- Half of a cardan joint at the end of a motion platform's leg. Datum: the face on which it seats, z = 0.
- Seat: a round face 90 mm across, with a recess 47 mm wide and 2.5 mm deep and six M6 threads on a 78 mm circle. On the leg's rod a bearing sleeve, 34 mm inside and 39.9 mm outside, ends 2 mm below the seat, and the yoke's pilot must clamp it; a shim under the sleeve is chosen to measure, so that the yoke still lands on its seat.
- It holds two arms of a bought cross, centred at z = 50. Their needle cups are 26 mm across and 70 mm over their ends, kept in by 1.2 mm circlips.
- A second yoke of this design holds the other two arms. The joint swings up to 60° about one pair of cups and 45° about the other.
- The one-piece cross must go in before its cups.
- Load: 9.6 kN along the leg, push and pull, reversing.
- The screws are fitted from the side with the joint assembled.
- Dry room, in view. 720 a year.

At 720 a year a wax die pays, and casting gives the curved throat and ears that would otherwise be long milling. 42CrMo4 allows thin eyes. Only the flange with its pilot and screw holes, and the cup bores with their grooves, are machined.

Each ear takes 4.8 kN. It is 14 mm thick with an 18 mm tip radius, which leaves 5 mm round the 26 mm bore. Two such walls of about 68 mm² give a mean of 35 MPa; local bending is still to be tested.

That is with the joint straight. At 45° about the other yoke's cups, the yoke on the platform gets 6.8 kN along its own cups' axis, and one ear takes it all. At z = 21 the ear's neck is 11.5 mm thick and, less the reliefs, has a section modulus of about 490 mm³. On a lever of 29 mm that makes 400 MPa. The castings must therefore be quenched and tempered to a yield of at least 700 MPa; the neck's fatigue life is still to be tested.

The ears stand 50 mm apart and flare by 3 mm at their tips to pass the cross. The throat goes down to 8 mm above the seat, so that the other yoke's ears can swing through.

With the joint straight, six M6 screws carry the pull at 80 MPa. At 60° 8.3 kN act across, 50 mm from the seat, and 4.8 kN still pull: the worst screw then carries 4.35 kN, or 217 MPa. The screws, of class 010.9, must be tightened to 11 kN each. That keeps the seat closed and, at a friction of 0.15 on bare, dry faces, holds 9.2 kN across, so that the yoke doesn't slide to and fro in its pilot's play; at 9 kN each it would hold only 7.4 kN. The seat's grip is still to be tested. Reliefs 11.5 mm wide in the ears' necks let screws and key in. The circlip grooves' outer walls are 72.4 mm apart, the cups plus two clips.

The model, in CadQuery:

```python
"""Yoke."""

from math import cos, radians, sin
import cadquery as cq

CLEAR = {3: 3.4, 4: 4.5, 5: 5.5, 6: 6.6, 8: 9, 10: 11}  # clearance holes
LEAD_IN = 0.5  # chamfer on bores, spigots and shaft ends
YOKE_D, YOKE_T, YOKE_PCD, YOKE_REACH = 90, 6, 78, 50  # reach: flange face to cross
YOKE_PILOT_D = 47
YOKE_PILOT_H = 2
YOKE_PLAY = 0.15
YOKE_BOLT_ANGLES = range(30, 360, 60)
EAR_IN, EAR_OUT, EAR_R, EAR_NECK, EAR_ROOT, EAR_EDGE = 25, 39, 18, 3, 21, 2.5  # neck: degrees past the widest line
THROAT_Z, THROAT_TOP, EAR_FLARE = 8, 26, 3  # the throat passes the other yoke's ears, and the flared tips pass the cross
TULIP = [(33.5, 0), (32.5, YOKE_T), (32.5, 13), (35.5, 21), (41, 38), (42, 54), (34, 70)]  # radius, height
HEAD_RELIEF_D, HEAD_RELIEF_H = 11.5, 25  # room in the ear's neck to stand a screw and its key; it runs out below the eye
CUP_D = 26
CROSS_SPAN = 70
CLIP_D, CLIP_T, CLIP_GROOVE = 27.2, 1.2, 1.3  # DIN 472 for a 26 bore
CLIP_SPAN = CROSS_SPAN + 2 * CLIP_T  # over the grooves' outer walls, which take the cross's thrust


def yoke_body():
    """The yoke without its pilot, holes, bores and casting stock: a tulip on a round flange, cut to two ears. The cups' axis is x."""
    relief = (
        cq.Workplane("XZ")
        .lineTo(HEAD_RELIEF_D / 2, 0)
        .lineTo(HEAD_RELIEF_D / 2, HEAD_RELIEF_H)
        .tangentArcPoint((0, HEAD_RELIEF_H + HEAD_RELIEF_D / 2), relative=False)
        .close()
        .revolve(360, (0, 0, 0), (0, 1, 0))
        .val()
    )
    tulip = (
        cq.Workplane("XZ")
        .moveTo(*TULIP[0])
        .spline(TULIP[1:], includeCurrent=True)
        .lineTo(0, TULIP[-1][1])
        .lineTo(0, 0)
        .close()
        .revolve(360, (0, 0, 0), (0, 1, 0))
    )

    left, right = [
        cq.Vector(-YOKE_D, s * EAR_R * cos(radians(EAR_NECK)), YOKE_REACH - EAR_R * sin(radians(EAR_NECK)))
        for s in (-1, 1)
    ]
    root_left, root_right = [cq.Vector(-YOKE_D, s * EAR_ROOT, 0) for s in (-1, 1)]
    crown = cq.Edge.makeThreePointArc(left, cq.Vector(-YOKE_D, 0, YOKE_REACH + EAR_R), right)
    outline = cq.Wire.assembleEdges([
        crown,
        cq.Edge.makeTangentArc(right, crown.tangentAt(1), root_right),
        cq.Edge.makeLine(root_right, root_left),
        cq.Edge.makeTangentArc(left, crown.tangentAt(0) * -1, root_left),
    ])
    ears = cq.Workplane("YZ", origin=(-YOKE_D, 0, 0)).add(outline).toPending().extrude(2 * YOKE_D)

    body = tulip.intersect(ears).union(cq.Workplane("XY").circle(YOKE_D / 2).extrude(YOKE_T))
    rims = body.edges().filter(
        lambda e: abs(e.Center().x) > EAR_R and e.Center().z > YOKE_T + 1 and e.BoundingBox().ylen > 0.1
    ).vals()
    root = [e for w in body.faces("|Z").faces(">Z").val().innerWires() for e in w.Edges()]
    body = body.newObject(rims + root).fillet(EAR_EDGE)

    throat = (
        cq.Workplane("XZ", origin=(0, YOKE_D, 0))
        .moveTo(-EAR_IN, THROAT_TOP)
        .ellipseArc(EAR_IN, THROAT_TOP - THROAT_Z, 180, 360)
        .lineTo(EAR_IN, YOKE_REACH)
        .lineTo(EAR_IN + 2 * EAR_FLARE, YOKE_REACH + 2 * EAR_R)
        .lineTo(-EAR_IN - 2 * EAR_FLARE, YOKE_REACH + 2 * EAR_R)
        .lineTo(-EAR_IN, YOKE_REACH)
        .close()
        .extrude(2 * YOKE_D)
    )
    reliefs = (
        cq.Workplane("XY", origin=(0, 0, YOKE_T))
        .polarArray(YOKE_PCD / 2, YOKE_BOLT_ANGLES[0], 360, len(YOKE_BOLT_ANGLES))
        .eachpoint(lambda loc: relief.moved(loc), True)
    )
    flats = (
        cq.Workplane("XY", origin=(0, 0, YOKE_REACH))
        .pushPoints([(s * (EAR_OUT + EAR_R), 0) for s in (1, -1)])
        .box(2 * EAR_R, YOKE_D, YOKE_REACH)
    )
    return body.cut(throat).cut(reliefs).cut(flats)


pilot = (
    cq.Workplane("XY")
    .circle((YOKE_PILOT_D - YOKE_PLAY) / 2)
    .extrude(-YOKE_PILOT_H)
    .faces("<Z")
    .chamfer(LEAD_IN)
)
bolt_holes = (
    cq.Workplane("XY")
    .polarArray(YOKE_PCD / 2, YOKE_BOLT_ANGLES[0], 360, len(YOKE_BOLT_ANGLES))
    .circle(CLEAR[6] / 2)
    .extrude(YOKE_T)
)
# half section of a cup's bore, with its clip groove and lead-in
bore = (
    cq.Workplane("XY", origin=(0, 0, YOKE_REACH))
    .polyline([
        (0, 0),
        (0, CUP_D / 2),
        (CLIP_SPAN / 2 - CLIP_GROOVE, CUP_D / 2),
        (CLIP_SPAN / 2 - CLIP_GROOVE, CLIP_D / 2),
        (CLIP_SPAN / 2, CLIP_D / 2),
        (CLIP_SPAN / 2, CUP_D / 2),
        (EAR_OUT - LEAD_IN, CUP_D / 2),
        (EAR_OUT, CUP_D / 2 + LEAD_IN),
        (EAR_OUT, 0),
    ])
    .close()
    .revolve(360, (0, 0, 0), (1, 0, 0))
)

yoke = yoke_body().union(pilot).cut(bolt_holes).cut(bore).cut(bore.mirror("YZ"))

result = yoke
```
